Each clamp hook of an indoor bus plug turns on one of these, which stands out from the box's end wall. Wall and clamp bracket together are 3.5 mm thick and have a 10.4 mm hole; the hook is 3 mm thick with an 8.3 mm hole, and its near face must run 14.75 mm off the bracket's outer face, to leave room behind it for the draw nut. The hook pulls across the axis with 1.6 kN when the plug is clamped, must swing freely through about 14° and must not come off; 12,000 are needed a year.

The load hangs well out from the wall: the hook's middle is 16.25 mm off the bracket, so the root carries 1,600 × 16.25 = 26 N·m. An 8 mm pin would see 26,000/50 = 520 MPa there, too much for a soft rivet steel. I therefore make the standing part a 16 mm shoulder, which sees 26,000/402 = 65 MPa and seats broadly on the bracket.

Only the outer end is reduced to 8 mm for the hook. The shoulder is 14.5 mm long and the journal 3.5 mm, which leaves the 3 mm hook 0.5 mm of play. No step fixes that play, so the riveting tool must stop at a set height.

A 10 mm tail goes through bracket and wall. Both ends are headed at assembly, the tail first, then the journal over the hook to 13 mm across. C10C is soft enough for that, and at 12,000 a year cold heading forms the steps without chips. The finish is zinc.

The model, in FreeCAD:

```python
"""Hook rivet. As set: its wide shoulder stands on the clamp bracket, and the hook turns on the outer end."""

import FreeCAD as App
import Part
from FreeCAD import Vector

SHEET = 1.5
PLATE = 2
LEVER = 3
WALL = SHEET + PLATE  # the box's end wall with the clamp bracket outside it
PLAY = 0.25  # running room beside a lever
PIVOT_D = 8
HOOK_OUT = 14.5
POST_D = 16
POST_TAIL = 10


def dome(d, height, rim):
    rise = height - rim
    radius = ((d / 2) ** 2 + rise ** 2) / (2 * rise)
    crown = Part.makeSphere(radius, Vector(0, 0, height - radius))
    return Part.makeCylinder(d / 2, 2 * height).common(crown)


journal = HOOK_OUT + LEVER + 2 * PLAY
post = Part.makeCylinder(POST_D / 2, HOOK_OUT)
pivot = Part.makeCylinder(PIVOT_D / 2, journal)
tail = Part.makeCylinder(POST_TAIL / 2, WALL, Vector(0, 0, -WALL))
head = dome(PIVOT_D + 5, 2.4, 0.8).translated(Vector(0, 0, journal))
tail_head = dome(POST_TAIL + 4, 2.4, 1).rotated(Vector(0, 0, 0), Vector(1, 0, 0), 180)
tail_head.translate(Vector(0, 0, -WALL))
rivet = post.multiFuse([pivot, tail, head, tail_head]).removeSplitter()

result = rivet
Part.show(result)
```
